The lid of a spin coater comes down on a steel ledge round the bowl and needs a soft seat there. The seat is in two pieces; this is the one at the rear left, between 48° and 228°. Angles run anticlockwise from the right, seen from above, and dimensions start at the bowl's centre.
- The lid's rim covers radius 241 to 266 mm. Shut, it stands 2 mm above the ledge.
- A loose ring occupies the ledge up to radius 237.5 mm, and a wall stands at 272 mm.
- A duct, 50 × 25 mm, rises at (196, 199) mm, with its long side at 42°. A sleeve of 18 mm rises at (−166, −198) mm.
- Liquid on the ledge must be able to run back into the bowl beside both.
- An airtight seat isn't wanted, as the exhaust draws air in here.
- About 20 N of the lid's weight rests on the two pieces together.
- Contact with resist, PGMEA and acetone.
- 60 a year.

The lid needs a cushion, not a seal, so a flat strip will do. It is cut from 2 mm EPDM sheet, which stands PGMEA and acetone, and is glued to the ledge. A moulded profile would need a tool for sixty pieces a year.

The strip runs from 240 to 268 mm radius. That is 1 mm more than the lid's rim on the inside and 2 mm more on the outside, so a slightly shifted lid still lands on rubber. It stays 2.5 mm off the loose ring and 4 mm off the wall.

A closed ring would dam up liquid behind it. This half therefore stops 27 mm short of the dividing diameter at both ends, with straight cuts. That leaves about 25 mm of open ledge beside the duct and 27 mm beside the sleeve.

Its area is about 20,800 mm². Even if all 20 N rest on it, the pressure is only 0.001 MPa, so the lid's height hardly changes.

The model, in build123d:

```python
"""Lid gasket. Half of a soft seat for the lid, and no seal: the exhaust draws air inward here.

The origin is the bowl's centre, on the ledge; x points to 48° on the machine, so the half lies at positive y."""

from build123d import *

GASKET_IN, GASKET_OUT, GASKET_T = 240, 268, 2
GASKET_GAP = 54


def ring(inner, outer):
    with BuildSketch() as sketch:
        Circle(outer / 2)
        Circle(inner / 2, mode=Mode.SUBTRACT)
    return sketch.sketch


with BuildPart() as gasket:
    with BuildSketch():
        add(ring(2 * GASKET_IN, 2 * GASKET_OUT))
        split(bisect_by=Plane.ZX.offset(GASKET_GAP / 2))
    extrude(amount=GASKET_T)

result = gasket.part
```
